- Front spacer of a 29-way plug. It guides the header's blades, stops the contacts and protects their retaining fingers.
- x, z from the block's axis, y rearwards from the plug's front, in mm.
- 26 blades 1.2 x 0.6: x -11.5 to 8.5, z ±2, ±6 (pitch 4), and x 12.5, 16.5, z 3.8. Contact room 2.2 x 1.9, stop at y 1.2.
- Two blades 2.8 x 0.8 on edge: x -16.5, z ±4.3. Room 3.8 x 2.6, stop at y -1.1.
- Coaxial contact: x 14.8, z -2.7, bore 5.8, mouth 5.
- Fingers: 1.4 x 0.95, below the small contacts and, two at ±55 degrees, the coaxial one, bending 0.45; 2.4 x 1.2, left of the large contacts, bending 0.6.
- Rear block: face at y 10.6, size 40.5 x 16.8; lugs 0.5 high on both ends, |z| 0.9 to 3.8, y 11.2 to 13.2.
- A locking plate needs y 8.2 to 10.6; its head, x -10.8 to 12.7, y 3.1 to 10.4, comes down to z 7.7.
- Header collar inside: 43.7 x 20.0.
- Contacts drag forwards with 80 N in all; 500,000 a year.

A 1 mm front wall stops the blade contacts. Funnels of 2.4 x 1.5 mm narrow to 1.5 x 0.9 mm for the small blades, and a slot beside each lets a pick release the finger. Behind the wall, closed rooms guide the contacts. Under each signal room the finger's slot is 1.5 mm deep, so a 0.95 mm finger has 0.55 mm to bend: enough for its 0.45 mm, but not enough to break it.

Four feet stand on the rear block and keep 2.4 mm free for the locking plate. A skirt reaches over the block, and its ends are clips, 0.9 mm thick and freed by slits, with windows for the lugs. Each lug carries about 80 / 4 = 20 N. I estimate 1.8 % local strain in the windows' corners while snapping on; that needs a trial.

PBT-GF30 keeps the funnels in line with the block. Rear pins form the rooms and shut off against the funnels, and two slides form the clip windows. The skirt leaves 0.35 mm to the header's collar.

The model, in build123d:

```python
"""Buffer."""

from math import radians, tan
from build123d import *

LEAN = tan(radians(0.5))  # draft of all deep walls
EDGE, BEVEL, SMALL_EDGE = 0.5, 0.4, 0.3
PLAY = 0.1
SNAP_PLAY = 0.2
CUT = Mode.SUBTRACT
RIGHT = 34.5
HALF = 19
PITCH, FIRST_COLUMN, TOP_ROW, SIDE_ROW = 4, -11.5, 6, 3.8
COLUMNS = [FIRST_COLUMN + PITCH * i for i in range(8)]
POWER_X, POWER_Z = -16.5, 4.3
COAX, COAX_KEYS = (14.8, -2.7), (-55, 55)
COAX_D, COAX_MOUTH, COAX_FUNNEL = 5.8, 5, 6.2  # the contact stops behind the narrower mouth
SIGNAL = dict(face=0.2, funnel=(2.4, 1.5), entry=(1.5, 0.9), pick=0.5,
              room=(2.2, 1.9), finger=(1.4, 0.95), tooth=0.45, slot=1.5, bore=3.55)  # bore for the single-wire seals and plugs of MCON 1.2
POWER = dict(face=-2.1, funnel=(3.9, 1.9), entry=(3.1, 1.1), pick=0.65,
             room=(3.8, 2.6), finger=(2.4, 1.2), tooth=0.6, slot=1.95, bore=5.2)  # bore for the single-wire seals and plugs of MCP 2.8
WAYS = [(Pos(x, 0, TOP_ROW - PITCH * row), SIGNAL) for x in COLUMNS[:6] for row in range(4)]
WAYS += [(Pos(x, 0, SIDE_ROW), SIGNAL) for x in COLUMNS[6:]]
WAYS += [(Pos(POWER_X, 0, z) * Rot(Y=90), POWER) for z in (POWER_Z, -POWER_Z)]
KEYWAYS = [Pos(COAX[0], 0, COAX[1]) * Rot(Y=angle) for angle in COAX_KEYS]
BLOCK_X, BLOCK_Z, STEP_X, STEP_R = 19.25, 8.4, (-14.4, -13.5), 0.8
FUNNEL_DEPTH, PRY_W, PRY_R, RECESS_Z = 0.5, 3, 0.9, 7.7
PICK_W, PICK_FUNNEL = 0.9, 1.5  # a pick's slot runs into the blade's entry, since a web between them wouldn't fill
CREEP_W, CREEP_Z, CREEP_DEPTH = 1.1, (0.5, 7.5), 0.7
PILOT_X, PILOT_D, PROBE_W, CORE_X, CORE_Z = -14.3, 2.6, 2, (-17.9, -16.3), 1.5
KEYWAY_W, KEYWAY_R, INDEX_X, INDEX_Z = 1.4, 4.1, (13.4, 15), 1.1
NOSE_X, NOSE_W, NOSE_Y, NOSE_TRACK = 15.3, 2, (0.6, 3), 0.35
RAMP_Y, RAMP_Z, RAMP_H, GUIDE_Z, GUIDE_DEPTH = (1, 2, 2.4), (3.5, 5.8), 0.8, (-2.4, 2.2), 1.2
FRONT_WALL, FLANGE_Y, BUFFER_BACK, SKIRT, SKIRT_END = 1, 7.4, 8.2, 1.25, 14.6
SLOT_RAMP = 0.75  # front end of a finger's slot
BELLY_X, BELLY_Z, BELLY_W = -20.6, -9.3, 4.2  # walls behind the outermost fingers
CLIP_T, CLIP_Z = 0.9, 5.8  # arms that snap over the inner housing's lugs
FOOT_X, FOOT_Z = (17.4, 20.5), (6.7, 7.9)  # feet that stand on the inner housing
HOLLOWS, HOLLOW_FLOOR = [((-15, -13.7), (-1.5, 1.5)), ((13.6, 17.6), (5.6, 7.2))], 2  # coring from the rear
INNER_FACE, SEAT_X, SEAT_R = 10.6, 20.25, 2
LUG_Y = (11.2, 12.8, 13.2)
LUG_Z = (0.9, 3.8)
HEAD_X = (-10.8, 12.7)
HEAD_Y = 3.1
TAB_X = (2.4, 6.2)
TAB_Y = 2
SLIT = 0.8


def both(half):
    return -half, half


def about(middle, width):
    return middle - width / 2, middle + width / 2


def mid(limits):
    return sum(limits) / 2


def places(way):
    """Where the ways of one kind lie."""
    return [place for place, kind in WAYS if kind is way]


def across(y):
    """The plane square to the mating axis; a sketch's x and y are the piece's x and z."""
    return Plane.XZ.offset(-y)


def rectangle(u, v, r=0, mode=Mode.ADD):
    size = abs(u[1] - u[0]), abs(v[1] - v[0])
    with Locations((mid(u), mid(v))):
        return RectangleRounded(*size, r, mode=mode) if r else Rectangle(*size, mode=mode)


def box(x, y, z, mode=Mode.ADD):
    with Locations((mid(x), mid(y), mid(z))):
        Box(*(abs(b - a) for a, b in (x, y, z)), mode=mode)


def outline(plane, points):
    with BuildSketch() as sketch:
        Polygon(*points, align=None)
    return plane * sketch.face()


def prism(plane, points, span, mode=Mode.ADD):
    """An outline extruded between two offsets of its plane."""
    extrude(outline(plane.offset(min(span)), points), abs(span[1] - span[0]), dir=plane.z_dir, mode=mode)


def panel(x, y, z, r=0, grow=0):
    """A rectangle across the mating axis."""
    with BuildSketch() as sketch:
        rectangle((min(x) - grow, max(x) + grow), (min(z) - grow, max(z) + grow), r and r + grow)
    return across(y) * sketch.face()


def drafted(x, y, z, r=0, mode=Mode.ADD, lean=LEAN):
    """A rectangle at y[0] that narrows by the draft on its way to y[1]."""
    loft([panel(x, y[0], z, r), panel(x, y[1], z, r, -lean * abs(y[1] - y[0]))], ruled=True, mode=mode)


def coax_bore(y0, y1):
    """The round way, which widens towards the wires."""
    with BuildPart() as bore:
        for y in (y0, y1):
            with BuildSketch(across(y)), Locations(COAX):
                Circle(COAX_D / 2 + (y - y0) * LEAN)
        loft(ruled=True)
    return bore.part


def buffer_rooms():
    """All that opens to the rear of the buffer."""
    top = BLOCK_Z + 2 * SKIRT
    with BuildPart() as rooms:
        # Contact rooms: two ledges carry the contact over its finger's slot, and a filled corner lets it in one way up only
        for way in (SIGNAL, POWER):
            (w, h), stop = way["room"], way["face"] + FRONT_WALL
            slot_x, low = about(0, way["finger"][0] + 2 * PLAY), -h / 2 - way["slot"]
            with BuildPart(mode=Mode.PRIVATE) as room:
                loft([outline(across(y), [(g - w / 2, g - h / 2), (w / 2 - g, g - h / 2), (w / 2 - g, h / 2 - EDGE), (w / 2 - EDGE, h / 2 - g), (g - w / 2, h / 2 - g)])
                      for y, g in ((BUFFER_BACK, 0), (stop, (BUFFER_BACK - stop) * LEAN))], ruled=True)
                stations = (BUFFER_BACK, low), (stop + SLOT_RAMP, low), (stop, low + SLOT_RAMP)
                loft([panel(slot_x, y, (z, 0), grow=(y - BUFFER_BACK) * LEAN) for y, z in stations], ruled=True)
            with Locations(places(way)):
                add(room.part)
        stop = SIGNAL["face"] + FRONT_WALL
        add(coax_bore(stop, BUFFER_BACK))
        with BuildPart(mode=Mode.PRIVATE) as keyway:
            drafted(about(0, SIGNAL["finger"][0] + 2 * PLAY), (BUFFER_BACK, stop), (PLAY - COAX_D / 2 - SIGNAL["slot"], -COAX_D / 3))
        with Locations(KEYWAYS):
            add(keyway.part)
        for x, z in HOLLOWS:
            drafted(x, (BUFFER_BACK, HOLLOW_FLOOR), z)

        # Inside of the skirt, recess of the secondary lock's head with its pry notch, tracks behind the noses, and the slits that free the clips
        drafted(both(SEAT_X + PLAY), (BUFFER_BACK, SKIRT_END), both(BLOCK_Z + PLAY), SEAT_R + PLAY, lean=-LEAN)
        drafted((HEAD_X[0] - PLAY, HEAD_X[1] + PLAY), (HEAD_Y - PLAY, SKIRT_END), (RECESS_Z, top), lean=-LEAN)
        with BuildSketch(Plane.XY.offset(RECESS_Z)):
            rectangle(about(mid(TAB_X), PRY_W), (TAB_Y, HEAD_Y + PRY_R), PRY_R)
        extrude(amount=top - RECESS_Z)
        for side in (-1, 1):
            for x in both(NOSE_X):
                drafted(about(x, NOSE_W), (NOSE_Y[1], SKIRT_END), (side * (BLOCK_Z - NOSE_TRACK), side * top), lean=-LEAN)
            drafted(both(SEAT_X + 2 * SKIRT), (BUFFER_BACK, SKIRT_END), (side * CLIP_Z, side * (CLIP_Z + SLIT)), lean=-LEAN)
    return rooms.part


face, proud = SIGNAL["face"], POWER["face"]
with BuildPart() as buffer:
    # Body, with the power ways standing proud
    drafted(both(BLOCK_X), (BUFFER_BACK, proud), both(BLOCK_Z), EDGE)
    prism(Plane.XY, [(STEP_X[0], proud), (STEP_X[1], face), (RIGHT, face), (RIGHT, proud)], both(HALF), CUT)
    fillet(buffer.edges().filter_by(Axis.Z).filter_by_position(Axis.X, *STEP_X), STEP_R)
    chamfer(buffer.edges().filter_by(lambda e: e.bounding_box().max.Y < face + PLAY and abs(e.center().Z) > BLOCK_Z - EDGE), SMALL_EDGE)

    # Bellies that close the slots of the bottom row and of the power ways, and stop their fingers from overbending
    low, left = PLAY - BLOCK_Z, PLAY - BLOCK_X
    belly = [(face + BEVEL, low), (face + BEVEL + low - BELLY_Z, BELLY_Z), (BUFFER_BACK, BELLY_Z - PLAY), (BUFFER_BACK, low)]
    prism(Plane.YZ, belly, (COLUMNS[0] - PITCH / 2, COLUMNS[5] + PITCH / 2))
    belly = [(left, proud), (BELLY_X, proud + left - BELLY_X), (BELLY_X - PLAY, BUFFER_BACK), (left, BUFFER_BACK)]
    for z in both(POWER_Z):
        prism(Plane.XY, belly, about(z, BELLY_W))

    # Flange and skirt; each end of the skirt is a clip with two windows
    with BuildPart():
        drafted(both(SEAT_X + SKIRT), (FLANGE_Y, SKIRT_END), both(BLOCK_Z + SKIRT), SEAT_R + SKIRT)
        box((SEAT_X + PLAY + CLIP_T, RIGHT), (FLANGE_Y, SKIRT_END), both(CLIP_Z + PLAY), CUT)
        for z in both(mid(LUG_Z)):
            box((SEAT_X, RIGHT), (INNER_FACE, LUG_Y[2] + PLAY), about(z, LUG_Z[1] - LUG_Z[0] + 2 * SNAP_PLAY), CUT)
        split(bisect_by=Plane.YZ)
        mirror(about=Plane.YZ)

    # Noses, ramps and groove that guide the counterpart's collar
    bow = [(-NOSE_W / 2, NOSE_Y[1]), (-NOSE_W / 2, mid(NOSE_Y)), (0, NOSE_Y[0]), (NOSE_W / 2, mid(NOSE_Y)), (NOSE_W / 2, NOSE_Y[1])]
    ramp = [(-PLAY, RAMP_Y[0]), (RAMP_H, RAMP_Y[1]), (RAMP_H, RAMP_Y[2]), (-PLAY, RAMP_Y[2])]
    for side in (-1, 1):
        for at in both(NOSE_X):
            with BuildPart() as nose:
                prism(Plane.XY, [(at + x, y) for x, y in bow], (side * (BLOCK_Z - NOSE_TRACK), side * (BLOCK_Z + SKIRT)))
                fillet(nose.faces().sort_by(Axis.Z)[-1 if side > 0 else 0].edges().sort_by(Axis.Y)[:-1], EDGE)
        prism(Plane.XY, [(BLOCK_X + x, y) for x, y in ramp], (side * RAMP_Z[0], side * RAMP_Z[1]))
    floor, (low, high) = BLOCK_X - GUIDE_DEPTH, GUIDE_Z
    loft([outline(across(y), [(BLOCK_X, high - g), (floor + g, high - g), (floor + g, low + GUIDE_DEPTH + g), (BLOCK_X, low + g)])
          for y, g in ((face, 0), (FLANGE_Y, FLANGE_Y * LEAN))], ruled=True, mode=CUT)
    add(buffer_rooms(), mode=CUT)

    # Feet
    for side in (-1, 1):
        for up in (-1, 1):
            box((side * FOOT_X[0], side * FOOT_X[1]), (BUFFER_BACK, INNER_FACE), (up * FOOT_Z[0], up * FOOT_Z[1]))

    # Blade funnels, each with a slot for the release pick
    for way in (SIGNAL, POWER):
        y, floor = way["face"], -way["room"][1] / 2
        with BuildPart(mode=Mode.PRIVATE) as entry:
            stations = (way["funnel"], 0), (way["entry"], FUNNEL_DEPTH), (way["entry"], FRONT_WALL)
            loft([panel(about(0, w), y + depth, about(0, h)) for (w, h), depth in stations], ruled=True)
            stations = (PICK_FUNNEL, 0), (PICK_W, SMALL_EDGE), (PICK_W, FRONT_WALL)
            loft([panel(about(0, w), y + depth, (floor - way["pick"], 0)) for w, depth in stations], ruled=True)
        with Locations(places(way)):
            add(entry.part, mode=CUT)

    # Mouth of the coaxial way, with release slots
    with BuildSketch(across(face)):
        with Locations(COAX):
            for angle in COAX_KEYS:
                Rectangle(KEYWAY_W, KEYWAY_R, -angle, (Align.CENTER, Align.MAX))
        rectangle(INDEX_X, (COAX[1], INDEX_Z))
    extrude(amount=-FRONT_WALL, mode=CUT)
    with Locations(across(face).location * Pos(*COAX)):
        CounterSinkHole(COAX_MOUTH / 2, COAX_FUNNEL / 2, FRONT_WALL, 90)

    # Creepage slots, pilot hole, probe grooves and coring
    with BuildSketch(across(face)):
        with Locations([(x + PITCH / 2, z) for x in COLUMNS[:5] for z in both(mid(CREEP_Z))]):
            SlotOverall(CREEP_Z[1] - CREEP_Z[0], CREEP_W, rotation=90)
    extrude(amount=-CREEP_DEPTH, mode=CUT)
    with Locations(across(proud).location * Pos(PILOT_X, 0)):
        Hole(PILOT_D / 2, face + CREEP_DEPTH - proud)
    for z in both(POWER_Z):
        box((BELLY_X, STEP_X[0] - EDGE), (proud, proud + BEVEL), about(z, PROBE_W), CUT)
    drafted(CORE_X, (proud, BUFFER_BACK - FRONT_WALL), both(CORE_Z), mode=CUT)

result = buffer.part
```
